- Lowest platform of a small two-wheeled balancing robot; carries motors, boards and battery. Five a year, indoors.
- Datum: centre of the top face, x right, y rearward, mm.
- Three 12 mm square posts stand at radius 71, at −13°, 107° and 227°. Tenons: 6.9 radially × 9.9, 1.8 long, piloted for a 2.5 mm wood screw from below. They must come off.
- Two motor brackets underneath: M3 at x ±31 and ±47, y ±9.
- Spacers, 6 diameter × 4, hold parts 3 above the face by M2.5 screws from above: (5.5,−30) (−42.8,−28.8) (−7.5,32) (−44.5,32) (−44.5,55) (17.3,56.9) (35.2,58.8); the last two only locate the lugs of the battery's tray, which lies on the face itself. Screws from below: (0.4,22) (−27.6,22).
- Battery on a 2 mm pad covers the right-hand bracket holes. Its 10 mm strap passes at (48.3,32.5) and (10,28.5), turned 6°.
- Motor plugs, 17.4 × 5.4, pass at (0.5,38); a 2.5 mm cable tie at (52.5,18) and (66.5,18).
- Tyres start at x ±79.5.
- Landing: a bracket pushes up 89 N at the rim, pulls down 35 N at x 47.

The posts' outer corners reach 77.2 mm from the centre, so a 155 mm disc just carries them and stays inside the tyres. I rout it from 5 mm plywood: light, insulating under the boards, and thick enough for shallow recesses. In the landing, 89 N × 30 mm bends it at the bolt row. With the holes and the strap slot taken out, about 94 mm of width is left, and the stress is about 7 MPa, low for plywood.

Each post stands in a mortise 2 mm deep, which leaves 3 mm of wood for the countersunk screw from below. The spacers sit in seats 1 mm deep, so they stay put while a board is lowered. Seven of them have 3.4 mm holes for tee nuts pressed in from below. The bracket holes are countersunk from above, so that the battery lies over flush heads. A 22 × 7 mm slot passes the motor plugs. All recesses open upward, so one routing set-up does them; only the holes countersunk from below need a drilling jig.

CAD program (FreeCAD, mm):

```python
"""Bottom deck."""

import FreeCAD as App
import Part
from FreeCAD import Vector

DECK_D, DECK_T = 155, 5
POST_RING_R = 71
POSTS = 3
LOWER_POST_START = -13  # degrees from +x; a little forward, so that a driver passes the right gearbox to this post's screw
TENON = (7, 10)
TENON_R = 2.5
FOOT_MORTISE = 2
POST_SCREW = 2.5
CLEAR = {2.5: 2.8, 3: 3.4, 4: 4.5}  # clearance holes
COUNTERSINK, WOOD_COUNTERSINK, LEAD_IN = {2.5: 5.7, 3: 6.8}, 5.2, 0.4
GEARBOX_X = 81  # its boss reaches into the rim, which keeps the wheel's overhang short
BRACKET_ROWS, BRACKET_GAUGE = (34, 50), 18  # bolts, inward from the gearbox's face
PILLAR_D = 6
SEAT_DEEP = 1
SEAT_PLAY = 0.2
TEE_HOLE = CLEAR[3]
UNO_AT = (8, -44)  # its corner by the barrel jack; its own x runs to the rear
UNO_FRONT_HOLES, UNO_REAR_HOLES = [(13.97, 2.54), (15.24, 50.8)], [(66.04, 7.62), (66.04, 35.56)]  # Arduino Uno R3
POWER_AT = (-26, 43.5)
POWER_HOLES = [(18.5, -11.5), (-18.5, -11.5), (-18.5, 11.5)]
CABLE_SLOT_AT, CABLE_SLOT_L, CABLE_SLOT_W = (0.5, 38), 22, 7  # passes an XH plug
PACK_AT, PACK_TURN = (38, -54), 6  # the middle of its front end
PACK_W = 34
PACK_L = 105
STOP_T = 3
LUG_D = 10
LUG_GAUGE = 18
STRAP_AT = 85
STRAP_SLOT_L = 15
STRAP_SLOT_W = 4.5
FUSE_AT = (58.5, 26)
FUSE_HOLDER = (11, 22, 12)
POWER_WIRE_D = 2
TIE_T = 1
TIE_HOLE = CLEAR[3]
FUSE_TIE_AT, FUSE_TIE_SPAN = (POWER_WIRE_D / 2, -8), FUSE_HOLDER[0] + POWER_WIRE_D  # round the holder and the minus lead beside it


def placed(x, y, turn=0):
    return App.Placement(Vector(x, y, 0), App.Rotation(Vector(0, 0, 1), turn))


def plan(place, points):
    spots = [place.multVec(Vector(x, y, 0)) for x, y in points]
    return [(p.x, p.y) for p in spots]


def row(count, pitch):
    return [(k - (count - 1) / 2) * pitch for k in range(count)]


LOWER_POSTS = [placed(0, 0, LOWER_POST_START + 360 * k / POSTS) * placed(POST_RING_R, 0) for k in range(POSTS)]
LOWER_POST_SPOTS = [(p.Base.x, p.Base.y) for p in LOWER_POSTS]
BRACKET_BOLTS = [(s * (GEARBOX_X - d), y) for s in (-1, 1) for d in BRACKET_ROWS for y in row(2, BRACKET_GAUGE)]
UNO = placed(*UNO_AT, 90)
POWER = placed(*POWER_AT)
PACK = placed(*PACK_AT, PACK_TURN)
STRAP_SLOTS = [(x, STRAP_AT) for x in row(2, PACK_W + STRAP_SLOT_W)]
TRAY_LUGS = [(x, PACK_L + STOP_T + LUG_D / 2 - 0.5) for x in row(2, LUG_GAUGE)]
FUSE = placed(*FUSE_AT)
FUSE_TIE = FUSE * placed(*FUSE_TIE_AT)
FUSE_TIE_HOLES = plan(FUSE_TIE, [(x, 0) for x in row(2, FUSE_TIE_SPAN + TIE_T)])
BOARD_BOLTS = plan(UNO, UNO_FRONT_HOLES) + plan(POWER, POWER_HOLES)
TRAY_BOLTS, STANDOFF_BOLTS = plan(PACK, TRAY_LUGS), plan(UNO, UNO_REAR_HOLES)
BOTTOM_TEES = BOARD_BOLTS + TRAY_BOLTS
BOTTOM_SEATS = BOTTOM_TEES + STANDOFF_BOLTS


def foot_mortises(posts):
    block = Part.makeBox(TENON[0], TENON[1], FOOT_MORTISE, Vector(-TENON[0] / 2, -TENON[1] / 2, -FOOT_MORTISE))
    corners = [e for e in block.Edges if abs(e.Vertexes[0].Z - e.Vertexes[1].Z) > FOOT_MORTISE / 2]
    mortise = block.makeFillet(TENON_R, corners)
    return [mortise.transformed(post.toMatrix()) for post in posts]


def spacer_seats(spots):
    return [Part.makeCylinder((PILLAR_D + SEAT_PLAY) / 2, SEAT_DEEP, Vector(x, y, -SEAT_DEEP)) for x, y in spots]


def holes(spots, diameter):
    return [Part.makeCylinder(diameter / 2, DECK_T, Vector(x, y, -DECK_T)) for x, y in spots]


def countersunk_holes(spots, diameter, sink_diameter, from_below=False):
    """Through the deck, with a 90 degree countersink."""
    z, way = (-DECK_T, Vector(0, 0, 1)) if from_below else (0, Vector(0, 0, -1))
    radius, sink_radius = diameter / 2, sink_diameter / 2
    tools = []
    for x, y in spots:
        base = Vector(x, y, z)
        shank = Part.makeCylinder(radius, DECK_T, base, way)
        sink = Part.makeCone(sink_radius, radius, sink_radius - radius, base, way)
        tools.append(shank.fuse(sink))
    return tools


def slot(length, width, spot, turn):
    r = width / 2
    h = length / 2 - r
    outline = [
        Part.LineSegment(Vector(-h, -r, 0), Vector(h, -r, 0)),
        Part.Arc(Vector(h, -r, 0), Vector(h + r, 0, 0), Vector(h, r, 0)),
        Part.LineSegment(Vector(h, r, 0), Vector(-h, r, 0)),
        Part.Arc(Vector(-h, r, 0), Vector(-h - r, 0, 0), Vector(-h, -r, 0)),
    ]
    face = Part.Face(Part.Wire([c.toShape() for c in outline]))
    return face.extrude(Vector(0, 0, -DECK_T)).transformed(placed(*spot, turn).toMatrix())


deck = Part.makeCylinder(DECK_D / 2, DECK_T, Vector(0, 0, -DECK_T))
deck = deck.cut(foot_mortises(LOWER_POSTS) + spacer_seats(BOTTOM_SEATS)).Solids[0]

# lead-in round every mortise and seat; the long edge is the deck's rim
mouths = [e for e in deck.Edges if all(abs(v.Z) < 1e-4 for v in e.Vertexes) and e.Length < DECK_D]
deck = deck.makeChamfer(LEAD_IN, mouths)

tools = holes(BOTTOM_TEES, TEE_HOLE)
tools += holes(FUSE_TIE_HOLES, TIE_HOLE)
tools += countersunk_holes(BRACKET_BOLTS, CLEAR[3], COUNTERSINK[3])
tools += countersunk_holes(STANDOFF_BOLTS, CLEAR[2.5], COUNTERSINK[2.5], from_below=True)
tools += countersunk_holes(LOWER_POST_SPOTS, CLEAR[POST_SCREW], WOOD_COUNTERSINK, from_below=True)
tools.append(slot(CABLE_SLOT_L, CABLE_SLOT_W, CABLE_SLOT_AT, 90))
tools += [slot(STRAP_SLOT_L, STRAP_SLOT_W, spot, 90 + PACK_TURN) for spot in plan(PACK, STRAP_SLOTS)]

result = deck.cut(tools)
Part.show(result)
```
